A moulded plastic water tank, 1,240 mm long, is strapped down across a street sweeper. It varies from one moulding to the next and grows in the heat, yet must not rattle. It needs soft pads between itself and its holders.

- Six pads sit on two steel straps, 30 mm wide, at the tank's front, rear and top. Two sit on fixed end stops, 40 mm wide.
- Straps and stops stand 17 mm from the tank's nominal surface.
- The flat part of the tank's front wall is 97 mm high.
- The full tank weighs about 65 kg. Braking at half of g pushes it against two pads.
- The tank may be 3.5 mm longer or shorter at each end.
- Damp air, 5 to 35 °C.
- Eight per machine, 320 a year.

A pad here has to keep pressing while the gap changes, so it must start well squeezed. Closed-cell foam does that and doesn't soak up water. At 25 mm thick it is squeezed by 8 mm, about a third, in the 17 mm gap. If the tank shrinks 3.5 mm at one end, 4.5 mm of squeeze is left.

Each pad is 30 × 80 mm. The width matches the strap, so no foam hangs over, and the length fits the 97 mm flat of the front wall.

Braking pushes with 65 × 4.9 = 320 N on two pads, or 0.07 MPa. Foam of medium stiffness carries that without bottoming; the grade is to be tested.

All eight are alike and are cut from sheet with a simple knife. Corners of 3 mm radius peel less readily once the pad is glued to its holder.

The model, in build123d:

```python
"""Tank pad."""

import math
from build123d import *

TANK_PAD = (30, 80, 25)


def arcs(corners):
    """For each corner (u, v, radius) of an open run: start, middle and end of its arc, each with the normal to the right of the run."""
    points = [Vector(c[0], c[1]) for c in corners]
    ways = [(b - a).normalized() for a, b in zip(points, points[1:])]
    right = [Vector(w.Y, -w.X) for w in ways]
    out = [[(points[0], right[0])]]
    for k in range(1, len(points) - 1):
        radius, middle = corners[k][2] if len(corners[k]) > 2 else 0, (right[k - 1] + right[k]).normalized()
        hand = math.copysign(1, ways[k - 1].cross(ways[k]).Z)
        centre = points[k] - middle * (hand * radius / middle.dot(right[k]))
        out.append([(centre + n * (hand * radius), n) for n in (right[k - 1], middle, right[k])] if radius else [(points[k], middle / middle.dot(right[k]))])
    return out + [[(points[-1], right[-1])]]


def ring(groups):
    """A closed wire of lines and arcs through groups of one or three points."""
    edges = []
    for group, following in zip(groups, groups[1:] + groups[:1]):
        if len(group) == 3:
            edges.append(Edge.make_three_point_arc(*group))
        if (group[-1] - following[0]).length > 1e-6:
            edges.append(Edge.make_line(group[-1], following[0]))
    return Wire(edges)


def outline(corners, radius=0):
    """A face within corners (u, v) or (u, v, radius)."""
    corners = [(*c, radius)[:3] for c in corners]
    face = Face(ring([[p for p, _ in group] for group in arcs([corners[-1], *corners, corners[0]])[1:-1]]))
    return face if face.normal_at().Z > 0 else -face


def rectangle(u, v, radius=0):
    return outline([(u[0], v[0]), (u[1], v[0]), (u[1], v[1]), (u[0], v[1])], radius)


def plate(face, thickness, bores=(), windows=()):
    """A flat piece on z = 0 with round holes (x, y, d) and windows."""
    with BuildPart() as part:
        with BuildSketch():
            add(face)
            for x, y, d in bores:
                with Locations((x, y)):
                    Circle(d / 2, mode=Mode.SUBTRACT)
            for window in windows:
                add(window, mode=Mode.SUBTRACT)
        extrude(amount=thickness)
    return part.part


width, length, thickness = TANK_PAD

result = plate(rectangle((-width / 2, width / 2), (-length / 2, length / 2), 3), thickness)
```
